Between the bolted cover and the rim of a sealed transformer tank, a gasket must hold mineral oil at up to 105 °C and 0.35 bar, and stay tight outdoors down to -25 °C. Taken from the centre of the mouth, the rim's outer edges lie at 652 and 352 mm, and 5 mm high steel stop bars, whose outer faces lie at 594 and 294 mm, set the gap when the cover is down; 38 M12 bolts stand on a rectangle of 1,248 x 648 mm, 96 mm apart on the long sides and 108 mm on the short ones. Rim and cover are welded plates and not machined, and one gasket goes into each of 400 tanks a year.

The seal has to cope with unmachined plates, so its thickness matters most. At 6.4 mm, the 5 mm stops squeeze it by 22 %. Where the rim dips by 0.7 mm, 11 % is still left. The stops also limit the crush, but they stand 30 mm inside the bolts, so overtightening can still bend the plates' edges together: the bolts are turned evenly, and only until the gap at the edge is about 5 mm. The cover's drip edges hide the gap on the long sides, so it is measured on the short ones, and the bolts of the long sides get the same torque.

It is a single frame of 1,302 x 702 mm, because strips would put four joints in the path of the oil. The frame is 52 mm wide. Its inner edge starts 5 mm outside the stops, so it can't climb onto them and hold the cover up. The bolts pass through it, and 18 mm of unbroken sheet remain between each hole and the oil. The holes are 14 mm, so the M12 bolts pass freely.

Nitrile rubber withstands mineral oil, where natural rubber would swell. Solid, though, it won't let the cover down to the stops. Rubber keeps its volume, and between dry plates a strip 52 mm wide can hardly spread: squeezing it by 22 % takes over 10 MPa on 192,000 mm², or 50 kN a bolt, where a stainless M12 gives about 25 kN. So the frame is cut from 6.4 mm sheet of cork bound with nitrile rubber, in a grade that gives 22 % at about 3 MPa. That needs 15 kN a bolt. The outline is cut from flat sheet without a die, which would be very large for 400 pieces a year.

The model, in build123d:

```python
"""Cover gasket."""

from build123d import *

TANK_L, TANK_W = 1190, 590
COLLAR_T = 6
RIM_W = 63
RIM_OUT = RIM_W - COLLAR_T
GASKET_T, GASKET_W = 6.4, 52  # nitrile-bonded cork; solid rubber would hold the cover off its stops
BOLT_L, BOLT_W, BOLT_SPACES_X, BOLT_SPACES_Y, BOLT_HOLE = 1248, 648, 13, 6, 14
SIDES = (-1, 1)
BOLT_XS = [BOLT_L * (k / BOLT_SPACES_X - 0.5) for k in range(BOLT_SPACES_X + 1)]
BOLT_YS = [BOLT_W * (k / BOLT_SPACES_Y - 0.5) for k in range(1, BOLT_SPACES_Y)]
COVER_BOLTS = [(x, s * BOLT_W / 2) for s in SIDES for x in BOLT_XS] + [(s * BOLT_L / 2, y) for s in SIDES for y in BOLT_YS]

length, width = TANK_L + 2 * (RIM_OUT - 1), TANK_W + 2 * (RIM_OUT - 1)
with BuildPart() as p:
    with BuildSketch():
        RectangleRounded(length, width, 4)
        RectangleRounded(length - 2 * GASKET_W, width - 2 * GASKET_W, 4, mode=Mode.SUBTRACT)
        with Locations(COVER_BOLTS):
            Circle(BOLT_HOLE / 2, mode=Mode.SUBTRACT)
    extrude(amount=GASKET_T)

result = p.part
```
